This block holds the drive motor and the lower mast bearing of a small unmanned helicopter between two side plates whose inner faces lie 32 mm either side of the mast axis; the plates have M3 screw holes at 84 and 34 mm ahead of that axis and 16 behind it, and 3 mm dowels at 74 ahead and 6 behind. The bearing is 15 × 28 × 7 mm and is pushed upward by up to 250 N of rotor lift, while the motor hangs below, 62 mm ahead, with an 18 mm spigot, four M4 threads 7 mm deep on a 30 mm circle and a pinion whose 13 mm collar starts 1 mm above the motor's mounting face. A gear turns 17 mm above the block's underside, the tooth force peaks at 320 N, and we build 60 a year.

The 62 mm between motor and mast decides how the gears run, so both bores belong in one piece and one set-up. I mill it from 6061-T6, 112 × 64 × 10 mm, and bore the bearing seat and the motor's pilot from below without moving it.

The bearing seat is 7 mm deep and opens downward. Lift therefore presses the outer ring against a solid 3 mm shoulder, and two M3 screws with large washers only keep it from dropping out at rest.

The 18 mm pilot goes right through, which leaves room for the pinion's collar. The motor's screws come from above in 4.5 mm deep counterbores, so their heads lie below the top face and clear of the gear. M4 × 10 screws then reach 4.5 mm into the motor.

The ends take the M3 screws, and the dowels, reamed through plates and block together, hold the position. A window between the bores saves weight.

The model, in build123d:

```python
"""Motor mount. Carries the motor and the mast's lower bearing, so that one set-up fixes the gears' distance."""

import math
from build123d import *

HALF = 32
DOWEL_DEPTH = 6
DOWEL_TIGHT = 2.98
MODULE = 1
GEAR_TEETH = 112
PINION_TEETH = 12
MOTOR_X = -MODULE * (GEAR_TEETH + PINION_TEETH) / 2
MOUNT_T = 10
MOUNT_SCREWS = (-84, -34, 16)
MOUNT_DOWELS = (-74, 6)
MOTOR_PCD = 30
MOTOR_SINK = 4.5
MOTOR_PILOT = 18
KEEPER_Y = 17.5
B6902 = (15, 28, 7)
ON_END = (Align.CENTER, Align.CENTER, Align.MIN)
LEAD_IN = 0.4
TIGHT = 0.01
CORE = {2: 1.6, 2.5: 2.05, 3: 2.5, 4: 3.3, 5: 4.2, 6: 5}
Y = Vector(0, 1, 0)
Z = Vector(0, 0, 1)


def facing(origin, z_dir, x_dir=None):
    return Location(Plane(origin, x_dir=x_dir, z_dir=z_dir))


def polar(r, degrees):
    return r * math.cos(math.radians(degrees)), r * math.sin(math.radians(degrees))


def post(d, start, end, mode=Mode.ADD):
    """A round bar, or a hole, from one point to another."""
    start, end = Vector(start), Vector(end)
    with Locations(facing(start, end - start)):
        Cylinder(d / 2, (end - start).length, align=ON_END, mode=mode)


def hole(d, start, end):
    post(d, start, end, Mode.SUBTRACT)


def tapped(holes):
    """Tapped holes (mouth, direction, thread, its depth, drilled depth)."""
    for mouth, along, d, depth, drilled in holes:
        mouth, along = Vector(mouth), Vector(along)
        hole(d, mouth - along * 0.5, mouth + along * depth)
        if drilled > depth:
            hole(CORE[d], mouth, mouth + along * drilled)


def lead_in(d, mouth, outward, size=LEAD_IN):
    """The chamfer at a hole's mouth."""
    with Locations(facing(mouth, outward)):
        Cone(d / 2 - 2 * size, d / 2 + size, 3 * size, align=(Align.CENTER, Align.CENTER, Align.MAX), mode=Mode.SUBTRACT)


def bearing_seat(d, mouth, outward, depth):
    """A bearing's seat, with its lead-in."""
    hole(d, mouth, Vector(mouth) - outward * depth)
    lead_in(d, mouth, outward)


def rounded(points, radii):
    """A polygon's face with each corner rounded by its radius."""
    points = [Vector(p) for p in points]
    radii = radii if isinstance(radii, (list, tuple)) else [radii] * len(points)
    corners = []
    for a, b, c, r in zip(points[-1:] + points[:-1], points, points[1:] + points[:1], radii):
        u, v = (a - b).normalized(), (c - b).normalized()
        half = math.radians(u.get_angle(v)) / 2
        corners.append((b + u * (r / math.tan(half)), b + (u + v).normalized() * (r / math.sin(half) - r), b + v * (r / math.tan(half))) if r else (b, None, b))
    edges = []
    for (start, middle, end), following in zip(corners, corners[1:] + corners[:1]):
        edges += ([Edge.make_three_point_arc(start, middle, end)] if middle is not None else []) + [Edge.make_line(end, following[0])]
    return Face(Wire(edges))


def ends(holes):
    """The tapped holes by which a block is screwed between the side plates."""
    return [((x, s * HALF, z), Y * -s, 3, 9, 11) for x, z in holes for s in (-1, 1)]


def oblong(x0, x1, y0, y1, r):
    return rounded([(x0, y0), (x1, y0), (x1, y1), (x0, y1)], r)


def disc(x, y, d):
    return Face(Wire.make_circle(d / 2, Plane((x, y, 0))))


def pinned(holes):
    """The dowel holes that locate a block between the side plates: mouth and direction."""
    return [((x, s * HALF, z), Y * -s) for x, z in holes for s in (-1, 1)]


def dowel_holes(holes):
    for mouth, along in holes:
        hole(DOWEL_TIGHT, mouth, Vector(mouth) + along * DOWEL_DEPTH)


MOTOR_HOLES = [(MOTOR_X + polar(MOTOR_PCD / 2, 90 * k)[0], polar(MOTOR_PCD / 2, 90 * k)[1]) for k in range(4)]  # the inner one is reached through the main gear
MOUNT_TAPS = ends([(x, MOUNT_T / 2) for x in MOUNT_SCREWS]) + [((0, s * KEEPER_Y, 0), Z, 3, MOUNT_T, MOUNT_T) for s in (-1, 1)]
MOUNT_PINS = pinned([(x, MOUNT_T / 2) for x in MOUNT_DOWELS])

with BuildPart() as mount:
    with BuildSketch():
        add(oblong(-90, 22, -HALF, HALF, 0))
        add([oblong(-38, -20, -17, 17, 5), disc(0, 0, B6902[1] - 3), *[disc(*p, 4.5) for p in MOTOR_HOLES]], mode=Mode.SUBTRACT)
    extrude(amount=MOUNT_T)
    bearing_seat(B6902[1] - TIGHT, (0, 0, 0), -Z, B6902[2])
    bearing_seat(MOTOR_PILOT, (MOTOR_X, 0, 0), -Z, MOUNT_T)  # centres the motor's spigot
    dowel_holes(MOUNT_PINS)
    for x, y in MOTOR_HOLES:
        hole(8, (x, y, MOUNT_T - MOTOR_SINK), (x, y, MOUNT_T))
    tapped(MOUNT_TAPS)

result = mount.part
```
